Design the driven gear on the hollow shaft that turns a robot's wrist. One is needed per robot, 100 a year.

- Datum: the outer face of the shaft's bearing. The shaft's seat is 60.012 mm, and a circlip sits 31 mm from the datum. The gear fills the space between them.
- The shaft carries a key 8 wide and 18 long, standing 3 mm out, centred 13.5 mm from the datum.
- The driving pinion has 24 teeth, module 2, 20°, on an axis 90 mm away; its teeth run from 14 to 32 mm.
- A fixed ring with a 78 mm bore surrounds the shaft; its screw heads reach 9 mm from the datum.
- Torque: 32 N m continuous, about 80 N m peak, both ways, at 980 r/min.
- Low backlash; greased, closed case. Tooth flanks can only be ground by an outside shop.

A 90 mm centre distance with a 24-tooth pinion of module 2 gives 66 teeth. The gear is turned, broached and hobbed from 16MnCr5, then case-hardened. The bore is ground, and an outside shop grinds the flanks to hold the backlash.

The teeth are 16 mm wide and sit at the circlip end, from 15 to 31 mm, inside the pinion's width and 6 mm clear of the fixed ring's screws. At 80 N m they carry 80 / 0.066 = 1,210 N.

The rest of the length is a 72 mm hub, which passes through the 78 mm ring and bears on the inner race. The key sees 80 / 0.030 / (18 × 3) = 49 MPa. The tight ring has a price: at the keyway's corners the hub is only 2.5 mm thick. The key's outer 7.5 mm lies under the solid toothed part.

CAD program (CadQuery, mm):

```python
"""Roll wheel."""

import math
import cadquery as cq

BREAK = 0.4
KEY_WIDTH, KEY_DEPTH = 8, 3.3  # DIN 6885 B: width, depth in the hub

# A spur gear: teeth from z = AT over WIDTH, with a hub of HUB over the rest of its length
MODULE, TEETH = 2, 66
AT, WIDTH, LENGTH = 15, 16, 31
HUB, BORE = 72, 60

BACKLASH = 0.02  # modules off each tooth's thickness; after hardening a gear shop grinds the flanks to ISO 1328 grade 6, good for 15 m/s

pitch = MODULE * TEETH / 2
root, tip = pitch - 1.25 * MODULE, pitch + MODULE


def half_tooth(radius):
    """Half the angle of a 20 degree involute tooth at a radius, in radians."""
    base = pitch * math.cos(math.radians(20))
    pressure = math.acos(min(base / radius, 1))
    return (math.pi / 2 - BACKLASH) / TEETH + math.tan(math.radians(20)) - math.radians(20) - math.tan(pressure) + pressure


def flank_point(tooth, radius, side):
    angle = 2 * math.pi * tooth / TEETH + side * half_tooth(radius)
    return (radius * math.cos(angle), radius * math.sin(angle))


# turned blank, each outer edge broken
wheel = (
    cq.Workplane("XZ")
    .polyline([
        (HUB / 2 - BREAK, 0),
        (HUB / 2, BREAK),
        (HUB / 2, AT),
        (tip - BREAK, AT),
        (tip, AT + BREAK),
        (tip, LENGTH - BREAK),
        (tip - BREAK, LENGTH),
        (BORE / 2 + BREAK, LENGTH),
        (BORE / 2, LENGTH - BREAK),
        (BORE / 2, BREAK),
        (BORE / 2 + BREAK, 0),
    ])
    .close()
    .revolve(360, (0, 0, 0), (0, 1, 0))
)

# tooth gaps: a ring around the gear's outline
radii = [root + (tip - root) * (n / 6) ** 2 for n in range(7)]
gaps = cq.Workplane("XY", origin=(0, 0, AT)).circle(pitch + 2 * MODULE).moveTo(*flank_point(0, root, -1))
for k in range(TEETH):
    gaps = (
        gaps.spline([flank_point(k, r, -1) for r in radii[1:]], includeCurrent=True)
        .lineTo(*flank_point(k, tip, 1))
        .spline([flank_point(k, r, 1) for r in radii[-2::-1]], includeCurrent=True)
    )
    if k < TEETH - 1:
        gaps = gaps.lineTo(*flank_point(k + 1, root, -1))
gaps = gaps.close().extrude(WIDTH)

keyway = cq.Workplane("XY").box(BORE / 2 + KEY_DEPTH, KEY_WIDTH, LENGTH, centered=(False, True, False))

result = wheel.cut(gaps).cut(keyway)
```
